Five precursor baths, about 5 kg each when full, stand on a shelf outside a cabinet's 2 mm left wall, their axes 80 mm out; this part lies behind the wall and keeps the shelf's M6 screws from pulling through it. It fills the 483 mm between two posts of the welded frame, flush with their outer faces and directly under a rail; from the front post and the rail's underside, five screws sit at 13, 133, 253, 373 and 473 mm, all 12.5 mm down, and pull with about 0.3 kN each, while the shelf's lower edge lies 25 mm down. Three 12 mm access holes in the rail's underside, centred 12.5 mm behind the outer face, must stay open; ten parts are needed a year.

The baths tip the shelf about its lower edge, 12.5 mm below the screws: 25 kg × 9.81 × 80 / 12.5 = 1.6 kN, or 0.31 kN each if these five screws take it all. Thin sheet would bulge under that, so the screw heads bear on a steel bar that is welded to rail and posts.

I use 25 × 6 mm flat bar of S235, sawn to 483 mm and drilled. It backs the wall over the shelf's full height. Held at its upper edge, a 100 mm length sees 0.31 kN × 12.5 mm = 3.9 N·m, which is 6.5 MPa in 6 mm. Thicker stock gains nothing and soon gets in the way: the access holes begin 6.5 mm behind the outer face.

The holes are 7.5 mm for M6, to take up the welded frame's tolerance.

The model, in FreeCAD:

```python
"""Shelf bar. Between the posts at a and b; takes the pull of the shelf's screws off the left panel.

x runs inward from the wall's outer face, y back from the cabinet's front, z up from the bench:
the front post ends at y = 27, and the rail's underside is at z = 295.
"""

import FreeCAD as App
import Part
from FreeCAD import Vector

SHEET = 2
BOX_Y = 508
DECK_Z, DECK_T = 336, 16
TUBE = 25
UNDER_DECK = DECK_Z - DECK_T
INSET = SHEET + TUBE / 2
Y_FRONT = INSET
Y_BOX = BOX_Y + INSET
FRAME_CLEAR = {4: 5.5, 6: 7.5}  # holes that take up the welded frame's tolerance
SHELF_Z = 270
SHELF_T = 25
SHELF_BAR_T, SHELF_SCREWS = 6, [(y, SHELF_Z + SHELF_T / 2) for y in (40, 160, 280, 400, 500, 640)]  # y, z; the last one lies beyond this bar


def block(x0, x1, y0, y1, z0, z1):
    return Part.makeBox(x1 - x0, y1 - y0, z1 - z0, Vector(x0, y0, z0))


ALONG_X = Vector(1, 0, 0)
a = Y_FRONT
b = Y_BOX

piece = block(SHEET, SHEET + SHELF_BAR_T, a + TUBE / 2, b - TUBE / 2, SHELF_Z, UNDER_DECK - TUBE)
holes = [
    Part.makeCylinder(FRAME_CLEAR[6] / 2, SHELF_BAR_T, Vector(SHEET, y, z), ALONG_X)
    for y, z in SHELF_SCREWS
    if a < y < b
]

result = piece.cut(holes)
Part.show(result)
```
